Between a joint's reducer and the next link of a small robot arm sits an adapter, which you are to design. Take z = 0 at the reducer's output face, z towards the link.

Reducer: face 60 mm across, bore 44, free down to z = -2, where the flexspline and wave generator begin. On a 54 mm circle it has eight M3 threads, at 22.5° and every 45°, and two M2 threads at 0 and 180°. Its input shaft spins inside, ending at z = 0.5. The shaft's circlip sweeps 21 mm across, up to z = -0.9. Grease must stay in.

Link: flat face at z = 6.5, bore 20, and a reamed hole at radius 16, 270° for a 3 x 6 mm dowel, which is pressed 3 mm deep into you. The link's M3 screws pass through you into the reducer.

A 10 mm cable tube must be bonded in on the axis, up to z = 7.1, with an 8 mm wire bush beyond. The adapter must stay on when the link is off.

Loads: 73 N m of torque, 110 N m of tilt. We need 300 a year.

Friction under the eight M3 screws carries the torque: at 2.5 kN each, 8 x 2,500 x 0.15 x 0.027 = 81 N m, above the 73 asked. So the body can be a plain 60 mm disc, 6.5 thick, clamped between two flat faces. 6061 is enough, turned from bar and then drilled.

A 43.96 mm spigot, 1.5 deep, centres it in the reducer. Inside the spigot a 26 mm recess runs up to z = 1 and clears the circlip and the shaft's end. On the other side a pilot 2.5 high enters the link. I make it 19.92, looser than a normal fit, because it shares the locating with a dowel and must absorb the error between them.

The tube's bore is 10.05, which leaves a film for adhesive, and narrows to 8 for the bush. Two M2 screws hold the hub alone, with their heads sunk 4.7 deep, below the link's face. A 1 mm O-ring would just fit in the 3.3 mm of face between the bore and the screw holes, but its 1.3 mm groove would leave lands of only 1 mm, so the joint face is bedded on sealant instead.

The model, in FreeCAD:

```python
"""Hub 17. Here z = 0 is the reducer's seat; its output face, the brief's z = 0, lies at z = 26.5."""

import math
import FreeCAD as App
import Part
from FreeCAD import Vector

# The motor end of the joint
generator_top = 24.5
output_face = 33

# The reducer
spline = 60
output_circle = 54
pilot_diameter = 42
top = 26.5

TUBE = 10
HUB_BORE = 8
HUB_PILOT = 20
HUB_PILOT_HEIGHT = 2.5
HUB_GRIP = 1.8
DOWEL, SHORT_DOWEL, HUB_DOWEL_CIRCLE = 3, 6, 32  # housing and hub are each pinned to their link, so a joint keeps its zero
PLAY = 0.04
HUB_PLAY = 0.08  # of a hub's pilot: it takes up the error in the place of the dowel beside it
CLEARANCE = {2: 2.4, 3: 3.4}


def circle(diameter, count, z, start=0):
    """Places on a bolt circle."""
    angles = [math.radians(start + k * 360 / count) for k in range(count)]
    return [Vector(diameter / 2 * math.cos(a), diameter / 2 * math.sin(a), z) for a in angles]


def broken(points):
    """A turned section (radius, z); a third number chamfers that corner."""
    section = []
    for before, point, after in zip(points[-1:] + points, points, points[1:] + points[:1]):
        here = Vector(point[0], 0, point[1])
        if len(point) == 3:
            for p in (before, after):
                way = (Vector(p[0], 0, p[1]) - here).normalize()
                section.append(here + way * point[2])
        else:
            section.append(here)
    return section


def turn(points):
    section = broken(points)
    face = Part.Face(Part.makePolygon(section + section[:1]))
    return face.revolve(Vector(0, 0, 0), Vector(0, 0, 1), 360)


def passing(size, depth):
    return Part.makeCylinder(CLEARANCE[size] / 2, depth, Vector(0, 0, -depth))


def reamed(size, depth):
    """A blind hole, with its mouth at z = 0."""
    radius, core = size / 2, (size - 0.2) / 2
    core_depth = depth + 0.55
    return turn([(0, 0), (radius, 0), (radius, -depth), (core, -depth),
                 (core, -core_depth), (0, -core_depth - 0.6 * core)])


# Section
face, spigot, pilot = output_face, (pilot_diameter + 2 - PLAY) / 2, (HUB_PILOT - HUB_PLAY) / 2
floor, tube, tip = generator_top + 3, (TUBE + 0.05) / 2, face + HUB_PILOT_HEIGHT
recess = [(13, top - 1.5), (13, floor)]  # room for the circlip
hub = turn([(HUB_BORE / 2, tip, 0.3), (pilot, tip, 0.5), (pilot, face), (spline / 2, face, 0.3), (spline / 2, top),
            (spigot, top), (spigot, top - 1.5, 0.3), *recess, (tube, floor, 0.3), (tube, tip - 1.5), (HUB_BORE / 2, tip - 1.5)])

# Holes
thick = face - top
output_screw = passing(3, thick)
deep = thick - HUB_GRIP
hub_screw = passing(2, thick).fuse(Part.makeCylinder(4.2 / 2, deep, Vector(0, 0, -deep))).removeSplitter()
dowel = reamed(DOWEL, SHORT_DOWEL / 2)

holes = [output_screw.translated(place) for place in circle(output_circle, 8, face, 22.5)]
holes += [hub_screw.translated(place) for place in circle(output_circle, 2, face)]
holes += [dowel.translated(place) for place in circle(HUB_DOWEL_CIRCLE, 1, face, 270)]

result = hub.cut(holes)
Part.show(result)
```
